Cameras in the room follow our robot by reflective balls, 14 mm in diameter. Three of them stand on a flat, painted nylon surface on top of the machine, and each needs a foot: 15 a year.

The ball weighs 1.5 g and has a 4 mm hole that runs from its underside to its centre, 7 mm deep. Its centre should stand 8 to 15 mm above the surface, and the ball must not touch what is under it. The surface may not be drilled. Each place is free for 15 mm round the ball's axis, but for the wells of the screws that hold the surface down, 8 mm wide. At one place a well lies under the foot, its middle 2.2 mm off the ball's axis; at the other two the nearest well begins 14.4 mm out. A sleeve or a hand may knock the ball with about 10 N from the side. The foot must not shine, or the cameras will take it for a marker.

The surface may not be drilled, so the foot is glued, and a knock at the ball tries to peel it off. Three arms, each 14 mm long and 7 mm wide, spread the glue well beyond the ball's own radius and stay inside the free 15 mm. With the 14 mm disc in the middle they give about 300 mm² of glue. All are 2 mm thick. Where a screw well lies under the foot, the disc covers it whole, and about 250 mm² of glue are left. That foot goes on after the screw is tight, with no glue over the well, and must be prised off and glued anew whenever the screw has to come out.

A peg of 3.9 mm leaves 0.1 mm for glue in the ball's 4 mm hole. It ends 10 mm up, at the ball's centre, so it fills the hole's whole depth and the ball hangs 1 mm clear of the foot. A low ball keeps the lever short: 10 N at 8 mm above the disc bends the peg with 80 / 5.8 = 14 MPa, where printed PA12 bears over 40.

Printing in nylon powder makes foot and peg in one piece, many in one build. Grey paint keeps it dull. The peg is masked, since paint would fill the room for glue; its bare nylon is dull too. Printing can err by 0.2 mm or more, so a peg that comes out thick is sanded until the ball slides on.

The model, in CadQuery:

```python
"""Marker foot."""

import cadquery as cq

PEG_D = 4
MARKER_FOOT_H = 10


def peg(root, ball):
    """A stalk that ends in a marker's hole, and so stands along the marker's own z."""
    axis = cq.Vector(*ball) - cq.Vector(*root)
    return (
        cq.Workplane(cq.Plane(origin=root, normal=axis))
        .circle((PEG_D - 0.1) / 2)
        .extrude(axis.Length)
    )


height = MARKER_FOOT_H

foot = cq.Workplane("XY").circle(14 / 2).extrude(2)
arm = cq.Workplane("XY").box(14, 7, 2, centered=(False, True, False))
for angle in (0, 120, 240):
    foot = foot.union(arm.rotate((0, 0, 0), (0, 0, 1), angle))
foot = foot.union(peg((0, 0, 1), (0, 0, height)))

result = foot
```
